Background: a robot's cabinet stands in a welded aluminium frame. This part is a rear post of it, and the electronics tray hangs on its back. Heights are above the floor.

Requirements:
- Stand between a lower rail, top at 265 mm, and an upper rail, underside at 961 mm. Both are 25 mm wide and are welded to the post.
- Take a cross member 25 mm square, welded to one side at 327.5 mm.
- Offer M4 threads in its rear face, on its centre line, at 370, 650 and 920 mm. The tray lies flat on that face and comes off for service.
- Carry 350 N downward, and 100 N forward at 650 mm when staff push the robot from behind.
- No access to the inside once welded.
- 400 a year.

Load is modest, so access decides the details. I use 25 mm square 6063-T6 tube with a 3 mm wall, sawn to 696 mm. It matches the rails' width, which gives square, simple weld seams.

A 3 mm aluminium wall holds only four turns of M4, too few for a tray that is taken off repeatedly, and no loose nut can be held inside a closed tube. The three places therefore get 6.1 mm holes for steel rivet nuts, set from outside. Each hole is countersunk to 7.5 mm, so the nut's head lies flush and the tray seats on the tube. The holes are drilled in a jig after welding.

Pushing with 100 N at 650 mm bends the post by 17 N·m if its ends are taken as free to turn. At the drilled section that is about 12 MPa. The 350 N adds about 1.4 MPa.

The part in FreeCAD (millimetres):

```python
"""Rear upright."""

import FreeCAD as App
import Part
from FreeCAD import Vector

REAR = Vector(0, 1, 0)
RIVET_HOLE = 6.1
RIVET_HEAD = 7.5
TUBE, TUBE_WALL, TUBE_R, RAIL_LOW = 25, 3, 0.5, 240
ROOF_LOW = 986
UPRIGHT_LOW, UPRIGHT_L = RAIL_LOW + TUBE, ROOF_LOW - RAIL_LOW - 2 * TUBE
TRAY_ROWS = (370, 650, 920)


def tube(length, holes=(), size=TUBE, wall=TUBE_WALL):
    """Square tube along z, about its middle. A hole is (diameter, z, the way that its wall faces)."""
    outer = Part.makeBox(size, size, length, Vector(-size / 2, -size / 2, -length / 2))
    corners = [e for e in outer.Edges if abs(e.CenterOfMass.z) < 0.01]
    outer = outer.makeFillet(TUBE_R, corners)
    bore = size - 2 * wall
    length_of_tube = outer.cut(Part.makeBox(bore, bore, length, Vector(-bore / 2, -bore / 2, -length / 2)))
    for d, z, way in holes:
        middle = Vector(0, 0, z)
        length_of_tube = length_of_tube.cut(Part.makeCylinder(d / 2, size, middle, way))
        if d == RIVET_HOLE:
            depth = (RIVET_HEAD - d) / 2
            length_of_tube = length_of_tube.cut(
                Part.makeCone(d / 2, RIVET_HEAD / 2, depth, middle + way * (size / 2 - depth), way))
    return length_of_tube


UPRIGHT_MID = UPRIGHT_LOW + UPRIGHT_L / 2

result = tube(UPRIGHT_L, [(RIVET_HOLE, z - UPRIGHT_MID, REAR) for z in TRAY_ROWS])
Part.show(result)
```
